A track unit of a snow rover rocks on two ball bearings at the end of its hub shaft. This part keeps the bearings' inner rings on the shaft.

- The shaft's end has an M12 thread on its axis. The screw's head is 18 mm across.
- The outermost inner ring has a 30 mm bore and a face 40 mm across. It stands 0.5 mm proud of the shaft's end.
- Everything beyond 40 mm belongs to the outer ring and its seal, which move against the shaft and must not be touched.
- In a sharp turn the track unit pulls outward with 650 N, and all of it arrives here.
- It works behind a cap, greased but not dry, at -40 °C.
- Twelve are made a year.

Only a narrow ring can be pressed on: outside the 30 mm bore and inside 40 mm. I make the washer 38 mm across, which bears on the inner ring and stays 1 mm inside its edge. The 13 mm bore passes the M12 screw.

Because the shaft ends 0.5 mm short, the washer presses on the bearing and not on the shaft. It therefore spans from the screw's head to the ring and must be stiff. With 650 N on an arm of about 8 mm, a 5 mm thickness sees roughly 22 MPa at the head's edge. The screw may pull with 10 kN at most, where the washer reaches about 340 MPa. So it is tightened to only 15 N·m, which gives 6 to 10 kN, and goes in with threadlocker; at the usual torque of an M12 it would pull with about 25 kN and bend the washer. It can't draw the bearings onto their seats either: an M12 x 30 reaches 25 mm past the washer, and the inner bearing has 73.5 mm to travel. A long M12 stud with a nut, and a tube that presses on the inner ring alone, draws them home before the washer goes on.

S355 is enough, with zinc against damp. It is turned from bar, with all edges broken by 0.5 mm, and both faces are alike.

The part in CadQuery (millimetres):

```python
"""End washer."""

import cadquery as cq

END_WASHER_D, END_WASHER_T = 38, 5
CLEAR = {3: 3.4, 4: 4.5, 5: 5.5, 6: 6.6, 8: 9, 10: 10.5, 12: 13}
LEAD_IN = 0.5


def ring_profile(bore, outside, length, edge=LEAD_IN):
    """The section of a ring with all four edges broken."""
    a, b = bore / 2, outside / 2
    return [(a + edge, 0), (b - edge, 0), (b, edge), (b, length - edge), (b - edge, length), (a + edge, length), (a, length - edge), (a, edge)]


END_WASHER = ring_profile(CLEAR[12], END_WASHER_D, END_WASHER_T)

washer = cq.Workplane("XZ").polyline(END_WASHER).close().revolve(360, (0, 0), (0, 1))

result = washer
```
